- This upright holds the tilt servo of a small camera mount, and stands on a turntable plate 3 mm thick.
- Datum: middle of the edge that rests on the turntable.
- Servo: case 23.2 x 12.2 mm, long side level, its middle 15.7 mm up. The gear head passes outward through the plate. The ears lie on the inner face, with M2 screws 14.1 mm to each side of the middle.
- Turntable: two slots, 4.3 x 3.3 mm, centred 8 mm to each side, with an M3 x 8 screw coming up between them into a standard nut.
- Worst load: a 10 N knock square to the plate, 45.2 mm above the turntable. Assume that this plate takes all of it.
- Servo stall: 0.16 N m.
- 3,000 a year, used indoors. It must come apart for repair.

I cut this from 3 mm acrylic by laser. The servo needs a window of 23.5 x 12.8 mm and two 2.3 mm holes. A body of 35 x 23 mm leaves 5.1 mm above and below the window.

The body stands on a foot 20 mm long and 4.2 mm high, which brings the servo to its height. Two 4 mm tabs at the foot's ends locate it. Between them, a T-slot 6 mm deep holds the M3 nut, so the joint unscrews, and 3.3 mm of sheet remains up to the window.

Above its tabs, the foot is weakest at the nut pocket, where 13.3 mm of its length is left, or 20 mm³. The knock acts 42.3 mm higher: 423 N mm, or 21 MPa before the notch effect. The pocket's roots are rounded for that reason. The plate is weaker still beside the servo, where the window and the two ear holes leave 35 - 23.5 - 2 x 2.3 = 6.9 mm, or 10.35 mm³. The knock acts 29.5 mm above them, and if it tips the servo outward, this section takes it all: 295 / 10.35 = 28.5 MPa, again before the notch effect. If the screw's clamping held nothing, the two tabs, 12 mm³, would see 452 / 12 = 38 MPa. Stall adds only 160 / 28.2 = 5.7 N at each ear.

The part in CadQuery (millimetres):

```python
"""Servo side plate."""

import cadquery as cq

SHEET = 3
CUT_PLAY = 0.3              # of a tab, a screw or the servo's length in what is cut for it
LEAD_IN = 0.3
INSIDE_R = 0.4
M2_CUT = 2 + CUT_PLAY
M3_CUT = 3 + CUT_PLAY
T_SLOT_DEPTH = 6
NUT_SEAT = 2.4              # from the plate's edge to its nut
NUT_POCKET = (5.7, 2.7)     # takes an M3 nut, ISO 4032
NUT_RELIEF_R = 0.5          # at the roots of the shoulders that the nut pulls on
SERVO_L = 23.2
EAR_PITCH = 28.2
WINDOW = (SERVO_L + CUT_PLAY, 12.8)     # takes the SG90 case
SIDE_L = 35
SIDE_H = 23
FOOT_L = 20
FOOT_H = 4.2
FOOT_TAB = 4
SERVO_SIDE_R = 3
TILT_Z = FOOT_H + SIDE_H / 2


def t_slot():
    """Channel and nut pocket for an M3 screw that enters the edge at the origin, along +y."""
    return (
        cq.Workplane("XY")
        .moveTo(0, T_SLOT_DEPTH / 2)
        .rect(M3_CUT, T_SLOT_DEPTH)
        .extrude(SHEET)
        .moveTo(0, NUT_SEAT + NUT_POCKET[1] / 2)
        .rect(*NUT_POCKET)
        .extrude(SHEET)
        .moveTo(0, NUT_SEAT + NUT_RELIEF_R)
        .slot2D(NUT_POCKET[0] + 2 * NUT_RELIEF_R, 2 * NUT_RELIEF_R)
        .extrude(SHEET)
    )


def tabs(edge, width, length):
    """Two tabs, flush with the ends of an edge on the x axis, that point to -y."""
    x = (edge - width) / 2
    return (
        cq.Workplane("XY")
        .pushPoints([(-x, -length / 2), (x, -length / 2)])
        .rect(width, length)
        .extrude(SHEET)
        .edges("|Z and <Y")
        .chamfer(LEAD_IN)
    )


def side_outline(corner):
    """A side plate, standing on the x axis."""
    foot = cq.Workplane("XY").moveTo(0, FOOT_H / 2).rect(FOOT_L, FOOT_H).extrude(SHEET)
    return (
        cq.Workplane("XY")
        .moveTo(0, TILT_Z)
        .rect(SIDE_L, SIDE_H)
        .extrude(SHEET)
        .edges("|Z")
        .fillet(corner)
        .union(foot)
        .edges("|Z")
        .edges(cq.selectors.BoxSelector(
            (-FOOT_L / 2 - 0.1, FOOT_H - 0.1, -1),
            (FOOT_L / 2 + 0.1, FOOT_H + 0.1, SHEET + 1),
        ))
        .fillet(INSIDE_R)
        .union(tabs(FOOT_L, FOOT_TAB, SHEET))
        .cut(t_slot())
    )


window = (
    cq.Workplane("XY")
    .moveTo(0, TILT_Z)
    .rect(*WINDOW)
    .extrude(SHEET)
    .edges("|Z")
    .fillet(INSIDE_R)
)
ear_holes = (
    cq.Workplane("XY")
    .pushPoints([(-EAR_PITCH / 2, TILT_Z), (EAR_PITCH / 2, TILT_Z)])
    .circle(M2_CUT / 2)
    .extrude(SHEET)
)

result = side_outline(SERVO_SIDE_R).cut(window).cut(ear_holes)
```
